- Holds a 19 mm cube camera, 9 g, under and behind a vehicle's top bar, looking forward.
- Datum: the camera's tilt axis, which runs sideways through the middle of the cube. An M2 × 6 screw enters each side of the camera on this axis and clamps the tilt.
- Top bar: 20 mm square steel tube with a 1.5 mm wall. Its rear face is 2 mm forward of the axis, its underside 17 mm above it.
- The bar's rear face has two pilot holes for 3.5 mm tapping screws, 27 mm above the axis and 10 mm apart.
- The camera must tilt 20 degrees up or down without touching the mount. Its lens, 17 mm across, stands 9 mm out in front.
- Sun, rain and vibration; 500 a year.

At 500 a year a small fork is cheaper to print than to mould, and ASA stands sunlight. The mount is one piece, 25 mm wide: a 3 mm plate against the bar's rear face, a 3 mm roof under the bar, and two 3 mm cheeks.

The cheeks are 19 mm apart, so the M2 screws pull them onto the camera and friction holds the tilt. A 6 mm screw then has 3 mm of thread in the camera. The roof lies 13.5 mm above the axis, just over the 13.4 mm that a corner of the cube sweeps; the lens clears it up to about 26 degrees. It stays 0.5 mm below the bar, so only the rear plate seats.

The plate has two 4 mm holes for the tapping screws. The fork is printed on its side, with support between the cheeks. Each layer then runs through both plate and roof, and bending at the plate does not pull layers apart.

The part in CadQuery (millimetres):

```python
"""Camera mount. Printed fork on the back of the top bar, which the code calls the hoop; the origin is the camera's pivot, and -x is forward."""

import cadquery as cq

SIDES = (-1, 1)
MIDDLE = (20, 1.5, 2.5)
HOOP_X = 310
HOOP_TOP = 595
CAMERA = 19
CAMERA_X = 322
CAMERA_Z = 568
CHEEK_T = 3
MOUNT_SCREWS = 10
CLEAR = {2: 2.4, 3: 3.4, 4: 4.5, 6: 6.6, 8: 9}

back, top, half = HOOP_X + MIDDLE[0] / 2 - CAMERA_X, HOOP_TOP - CAMERA_Z, CAMERA / 2
under = top - MIDDLE[0] / 2 - 0.5

mount = (
    cq.Workplane("XZ")
    .polyline([(back, top + 6), (back, under), (-8, under), (-8, -6), (6, -6), (6, under), (back + CHEEK_T, under + 4), (back + CHEEK_T, top + 6)])
    .close()
    .extrude(half + CHEEK_T, both=True)
)
slot = cq.Workplane("XY").box(2 * CAMERA, CAMERA, 2 * CAMERA).translate((0, 0, half + 4 - CAMERA))
pivot = cq.Workplane("XZ").circle(CLEAR[2] / 2).extrude(CAMERA, both=True)
screws = (
    cq.Workplane("YZ", origin=(0, 0, top))
    .pushPoints([(side * MOUNT_SCREWS / 2, 0) for side in SIDES])
    .circle(4 / 2)
    .extrude(CAMERA / 2, both=True)
)

result = mount.cut(slot).cut(pivot).cut(screws)
```
